A crawler's track is tensioned by an M16 screw that pushes the idler's fork forward. The screw needs a thread in a cross plate of the track frame.

- The plate is 12 mm thick structural steel, with a 26.5 mm hole for whatever carries the thread.
- Measured rearward from the plate's front face, the fork's crossbar comes to 4 mm in front of it when drawn right back. At full travel the screw's head comes to 32 behind it.
- An 8 mm thick lock nut, 24 across flats, sits between carrier and screw head, and needs a flat face.
- The screw pushes the carrier rearward with up to 5 kN.
- It is adjusted a few times a year, in mud and wet.
- 60 a year are needed.

Tapping the plate itself would give only 12 mm of M16 thread, three-quarters of the diameter. A boss 20 mm long gives 1.25 diameters, for a screw that is turned under load and in dirt.

The front end is flush with the plate, since the crossbar comes within 4 mm. Behind, the boss ends 20 from the front face. With the 8 mm nut, that leaves 4 mm before the screw's head at full travel.

The shank is 26 in diameter, to drop into the hole. A collar of 32 sets the depth and gives the lock nut a full face. The thrust pushes the boss out toward its collar, so the weld carries it, not the shoulder: 5 kN on a fillet of 3 mm throat round the 32 mm collar is about 17 MPa. The flush front end, with its 0.8 mm chamfer, has no room for such a weld.

It is turned from S355 bar, which welds well to the plate. The thread is tapped after welding, so heat can't distort it.

The model, in OpenSCAD:

```openscad
// Tension boss.

$fn = 96;

LEAD_IN = 0.8;  // chamfer round the outer edge of each end
TENSION_WEB_T = 12;
TENSION_BOSS_D = 26;
TENSION_COLLAR = 32;
TENSION_BOSS_L = 20;

TENSION_BOSS_PROFILE = [
    [TENSION_BOSS_D - 2 * LEAD_IN, 0], [TENSION_BOSS_D, LEAD_IN],
    [TENSION_BOSS_D, TENSION_WEB_T], [TENSION_COLLAR, TENSION_WEB_T],
    [TENSION_COLLAR, TENSION_BOSS_L - LEAD_IN], [TENSION_COLLAR - 2 * LEAD_IN, TENSION_BOSS_L],
];

// Revolve about z of a half section, from [diameter, z] points.
module turned(profile) {
    rotate_extrude()
        polygon([for (p = profile) [p[0] / 2, p[1]]]);
}

turned(concat([[16, 0]], TENSION_BOSS_PROFILE, [[16, TENSION_BOSS_L]]));
```
